A pusher arm drives the piston of a small glass syringe through this rod.

Datum: the arm's front face, x toward the piston.

- Arm: 10 mm wide, with an M3 screw on the axis that projects 4 mm. It is undone at every syringe change.
- Piston: a PTFE cup whose rear lies at x = 60.5. Inside it is 3.4 mm across and 6 mm deep, with a lip at the mouth, 2.8 mm across and 1.2 mm long, that is closed after assembly. The rod must hold the piston yet be free to turn in it.
- An O-ring, 1.8 mm bore and 1 mm cord, sits inside the cup, centred 4.5 mm from its mouth.
- Barrel bore 5 mm. The rear clamp, with a 6.5 mm opening, comes as close as x = 12.
- Loads: 60 N push, 16 N pull.
- 500 a year; damp, with occasional buffer.

Damp and buffer lead to stainless steel 304, turned and passivated. The rod is slim for its length, so it is finished in three lengths, the bar being drawn out for each, and every cut stays near the collet.

A 4 mm rod clears the 5 mm bore. Taken as fixed at the arm and free at the piston, it buckles at about 1600 N, far above 60. A 4.6 mm collar backs the piston.

The rear has a 10 mm button that seats on the arm, with an M3 thread 4.8 mm deep. The thread runs on into the rod, so a cone from 4.8 to 4 mm thickens the wall round it.

The front stud is 3.35 mm across, with a 2.75 mm neck behind it. The closed lip sits in the neck and cannot pass the barb, while 0.05 mm of play lets the rod turn. The O-ring's groove has a 1.9 mm root, which squeezes the cord 25 % in the cup.

The part in build123d (millimetres):

```python
"""Plunger."""

import math
from build123d import *

LEAD_IN = 0.3
DRILL_ANGLE = 140
M3 = 3
M3_PITCH = 0.5
RING_GROOVE_W = 1.3
RING_GLAND = 0.75
PISTON_L = 7
PISTON_RIB_PITCH = 2
CUP_D, CUP_DEPTH, LIP_D, LIP_L = 3.4, 6, 2.8, 1.2        # the piston is a cup whose lip closes behind the rod's barb
PISTON_RING_X = (PISTON_L + PISTON_RIB_PITCH) / 2
PLUNGER_L, ROD_D, BUTTON_D, BUTTON_T, CONE_D, CONE_L = 60.5, 4, 10, 2, 4.8, 4
ROD_COLLAR_D, ROD_COLLAR_L = 4.6, 2
STUD_D, STUD_NECK_D = CUP_D - 0.05, LIP_D - 0.05         # the rod can turn in the piston
STUD_GROOVE_D, STUD_TIP_D, STUD_TIP_L = CUP_D - 2 * RING_GLAND, 2.7, 0.6
PLUNGER_TAP_DEPTH, PLUNGER_DRILL_DEPTH = 4.8, 5.6
AHEAD = (1, 0, 0)
BACK = (-1, 0, 0)
UNDER_FACE = (Align.CENTER, Align.CENTER, Align.MAX)


def on_station(x, points, way=AHEAD, z=0):
    """Places on a face across the screw axis that looks the given way."""
    return [Location(Plane((x, u, z + v), x_dir=(0, 1, 0), z_dir=way)) for u, v in points]


def point_length(d):
    return d / 2 / math.tan(math.radians(DRILL_ANGLE / 2))


def chamfered_hole(d, depth):
    CounterSinkHole(d / 2, d / 2 + LEAD_IN, depth, 90)


def drilled_hole(d, depth):
    Hole(d / 2, depth)
    with Locations((0, 0, -depth)):
        Cone(0, d / 2, point_length(d), align=UNDER_FACE, mode=Mode.SUBTRACT)


def half_section(*points, plane=Plane.XY):
    """The half section of a round piece, from (place along the axis, diameter)."""
    with BuildSketch(plane) as sketch:
        Polygon(*[(x, d / 2) for x, d in points], align=None)
    return sketch.sketch


def ring_groove(x, d, root):
    """The corners of an O-ring's groove in a half section."""
    rear, front = x - RING_GROOVE_W / 2, x + RING_GROOVE_W / 2
    return (rear, d), (rear, root), (front, root), (front, d)


collar, barb, end = PLUNGER_L - ROD_COLLAR_L, PLUNGER_L + LIP_L, PLUNGER_L + CUP_DEPTH
with BuildPart() as plunger:
    with BuildSketch():
        add(half_section(
            (0, 0), (0, BUTTON_D - BUTTON_T), (BUTTON_T, BUTTON_D - BUTTON_T), (BUTTON_T, CONE_D), (BUTTON_T + CONE_L, ROD_D),
            (collar - (ROD_COLLAR_D - ROD_D) / 2, ROD_D), (collar, ROD_COLLAR_D), (PLUNGER_L, ROD_COLLAR_D), (PLUNGER_L, STUD_NECK_D),
            (barb, STUD_NECK_D), (barb, STUD_D), *ring_groove(PLUNGER_L + PISTON_RING_X, STUD_D, STUD_GROOVE_D),
            (end - STUD_TIP_L, STUD_D), (end, STUD_TIP_D), (end, 0)))
        with Locations((BUTTON_T / 2, (BUTTON_D - BUTTON_T) / 2)):
            Circle(BUTTON_T / 2)
    revolve(axis=Axis.X)
    with Locations(*on_station(0, [(0, 0)], BACK)):
        chamfered_hole(M3, PLUNGER_TAP_DEPTH)
        drilled_hole(M3 - M3_PITCH, PLUNGER_DRILL_DEPTH)

result = plunger.part
```
